- Job: lies under the screw heads that hold a robot arm's link to its joint.
- Screws: eight M6 socket heads of class 12.9 on Ø38 mm, the first at 22.5°, each tightened to 16 kN. Heads are Ø10 and 6 mm high.
- Link: 6061 aluminium, with a pocket Ø50.6 mm. In two of the three joints it is 9 mm deep, and the heads may not stand out of it, as a cover lies on top.
- Four Ø4 dowels on Ø43 mm, at 0, 90, 180 and 270°, are pressed into the joint's hub, slide in the link and end 1 mm below the pocket's floor. They must not work their way out.
- Wires pass through the middle, Ø16 mm.
- The joint reverses under load.
- Three per robot, 75 a year.

A bare M6 head presses on 44 mm², and 16 kN on that is 360 MPa. 6061 yields below 280, so the heads would sink in and the preload would fade. One ring under all eight spreads 128 kN over about 1150 mm², or 110 MPa on average. Fanning out at 30° through 3 mm, each head's 16 kN reaches about 105 mm², or 150 MPa, which 6061 still bears.

The ring itself sees 450 MPa under the heads, so it is cut from wear plate of 450 HB, which needs no hardening afterwards. The laser makes outline and holes in one go, and a carbide countersink then chamfers the holes.

The fillet under an M6 head may reach Ø6.8, so the sharp edge of a plain Ø6.6 hole, harder than the screw, can notch it, and as the joint reverses the screw may crack there. So each hole has a 0.4 mm chamfer on one face, to Ø7.4, and that face goes toward the heads. It clears the fillet even when the screw lies against the hole's side, 0.3 mm off centre. The heads then press on 35 mm² at 450 MPa, which the plate bears easily.

The pocket fixes the thickness: 9 mm less 6 mm of head leaves 3. Outside it is Ø50. The Ø25 bore clears the wires and leaves 3.2 mm of metal inside the Ø6.6 holes. There are no holes over the dowels, so the ring shuts them in.

The part in CadQuery (millimetres):

```python
"""Washer ring."""

import cadquery as cq

OUTPUT_SCREW_R = 19
WASHER_RING_D = 50
WASHER_RING_T = 3
HOLE_CHAMFER = 0.4  # clears the fillet under an M6 head, which may reach 6.8 across

CLEAR = {2: 2.4, 3: 3.4, 4: 4.5, 5: 5.5, 6: 6.6, 8: 9}
OUTPUT_SCREWS = (OUTPUT_SCREW_R, 22.5, 360, 8)  # radius, start angle, span, count


def hard_ring(bore, outside, screws):
    """It spreads the load of the screws' heads, and shuts the dowels in."""
    return (
        cq.Workplane("XY")
        .circle(outside / 2)
        .circle(bore / 2)
        .extrude(WASHER_RING_T)
        .faces(">Z")
        .workplane(origin=(0, 0, WASHER_RING_T))
        .polarArray(*screws)
        .hole(CLEAR[6])
        .faces(">Z")
        .edges(cq.selectors.RadiusNthSelector(0))
        .chamfer(HOLE_CHAMFER)  # the holes' upper edges: this face goes toward the heads
    )


result = hard_ring(25, WASHER_RING_D, OUTPUT_SCREWS)
```
